This panel closes the foot of a solar laminator's front side, at shoe height. It comes off for service. Heights are from the floor, depths from the outer skin.

- Panels stand side by side at a pitch of 1,440 mm.
- They hang on a rail, a channel 3 thick that is open to the front. It reaches from height 666 to 766, and its front edge is 5 deep. At every seam its flanges have a hole of 17, centred 19 deep.
- A waist rail, flush with the skin, starts at 782.
- Below, the panel should cover the machine's sill, which lies 50 deep between heights 70 and 210.
- One person lifts it off without tools, and no hand may get past it while it hangs.
- An inductive guard switch in the rail must sense it at a distance of 5.
- 1,320 are needed a year.

The gap of 16 between the two rails sets how this panel can come off. It cannot be lifted high, so it leaves along a slope.

It is a pan of DC01, 2 thick, 1,436 x 688, laser-cut, folded and powder coated. The flanges, 25 deep and at the bottom 40, stiffen it. Steel also triggers the inductive switch.

- **Hanging:** the top fold lies on the rail, and a slanted nose in each side flange drops into the hole in the rail's lower flange. At 30 degrees, 20 outward means 12 upward. The top edge, at 768, has 14 free above it. The side flanges are cut back under the rail's upper flange to allow the same rise.
- **Lower edge:** at 80, so all but 10 of the sill is covered. The bottom fold is 40 deep, which leaves a slot of 10 before the sill and keeps a hand out from below. If it were 25 deep like the other flanges, the slot would be 25, and by ISO 13857 a slot wider than 20 lets an arm through.
- **Grip:** two hand holes of 110 x 36, 870 apart, suit one person and about 17 kg. They open into the channel, which stops the hand. Left sharp from the laser, their edges would cut the fingers that carry the panel, so they are ground 0.3 at 45 degrees on both faces of the sheet before coating.

The model, in build123d:

```python
"""Lower kick panel.

The origin lies in the middle of its outer face, 424 above the floor; y points up and z outward.
"""

import math
from build123d import *

BODY_W = 3650
DOOR_PITCH = 720
SKIN_X = BODY_W / 2
FRAME_X = SKIN_X - 50  # outer face of sills and columns
SHEET, KICK_SHEET, PANEL_DEPTH, SEAM = 1.5, 2, 25, 4
KICK_BOTTOMS, KICK_TOP = {"lower": 80, "upper": 135}, 768
PULL_L, PULL_W = 110, 36
KICK_PULL_IN = 285
KICK_PULL_Z = 698
KICK_RAIL_H = 100
RAIL_DEPTH = 45
RAIL_T = 3
HOOK_ANGLE = 30
HOOK_L = 12
HOOK_LIFT = 16
DRAIN_W = 5
KICK_FOLD = 40  # the bottom fold ends 10 before the sill, and keeps hands out
EDGE_BREAK = 0.3  # ground at 45 degrees on the hand holes' edges
CUT = Mode.SUBTRACT
ALONG_X = Plane.YZ


def span(size, middle=0):
    return middle - size / 2, middle + size / 2


def block(xs, ys, zs, mode=Mode.ADD):
    """A box between two values on each axis."""
    with Locations(tuple(sum(ends) / 2 for ends in (xs, ys, zs))):
        Box(*(abs(b - a) for a, b in (xs, ys, zs)), mode=mode)


def folded(middle_line, thick, radius=None):
    """Section of a sheet bent at right angles; the usual inside radius is one thickness."""
    with BuildSketch() as section:
        with BuildLine():
            FilletPolyline(*middle_line, radius=(radius or thick) + thick / 2)
        trace(line_width=thick)
    return section.sketch


def pan(width, height, depth, thick, drains=0):
    """A sheet with its face on z = 0 and four flanges folded back."""
    with BuildPart() as sheet:
        for plane, across, along in ((Plane.XZ, width, height), (Plane.YZ, height, width)):
            edge = (across - thick) / 2
            with BuildSketch(plane):
                add(folded([(-edge, -depth), (-edge, -thick / 2), (edge, -thick / 2), (edge, -depth)], thick))
            extrude(amount=along / 2 - 2 * thick, both=True)
        if drains:  # slots that part the long folds and let the wash run out before coating
            with GridLocations(width / (drains + 1), height, drains, 2):
                Box(DRAIN_W, 6 * thick, 6 * thick, mode=CUT)
    return sheet.part


def cut_windows(places, width, height, corner=0, thick=SHEET):
    with BuildSketch() as windows:
        with Locations(*places):
            if corner:
                RectangleRounded(width, height, corner)
            else:
                Rectangle(width, height)
    extrude(windows.sketch, -thick, mode=CUT)


def cut_hooks(width, top, bottom):
    """Notches for the rail in both side flanges, with slanted hooks that hang in its holes"""
    seat, tip = FRAME_X + RAIL_DEPTH - SKIN_X, top - HOOK_L * math.tan(math.radians(HOOK_ANGLE))
    with BuildSketch(ALONG_X) as notch:
        Polygon((bottom, -PANEL_DEPTH), (tip, -PANEL_DEPTH), (top, HOOK_L - PANEL_DEPTH), (top, seat), (bottom, seat), align=None)
    extrude(notch.sketch, width / 2, both=True, mode=CUT)


pitch = 2 * DOOR_PITCH
bottom = KICK_BOTTOMS["lower"]

middle, wide = (KICK_TOP + bottom) / 2, pitch > 2 * DOOR_PITCH
rail_top = KICK_TOP - KICK_SHEET - middle
with BuildPart() as panel:
    add(pan(pitch - SEAM, KICK_TOP - bottom, PANEL_DEPTH, KICK_SHEET, drains=3 * wide))
    block(span(pitch - SEAM - 4 * KICK_SHEET), (bottom - middle, bottom - middle + KICK_SHEET), (-KICK_FOLD, -PANEL_DEPTH))  # deepens the bottom fold
    cut_windows([(x, KICK_PULL_Z - middle) for k in ((1, 3) if wide else (1,)) for x in span(pitch - 2 * k * KICK_PULL_IN)], PULL_L, PULL_W, 4, KICK_SHEET)
    rims = [edge for face in panel.faces().filter_by(Axis.Z) for wire in face.inner_wires() for edge in wire.edges()]  # of the hand holes, on both faces
    chamfer(rims, EDGE_BREAK)
    cut_hooks(pitch, rail_top - KICK_RAIL_H + RAIL_T, rail_top - KICK_RAIL_H - HOOK_LIFT)
    block(span(pitch), (rail_top - HOOK_LIFT, rail_top), (-PANEL_DEPTH, FRAME_X + RAIL_DEPTH - SKIN_X), CUT)

result = panel.part
```
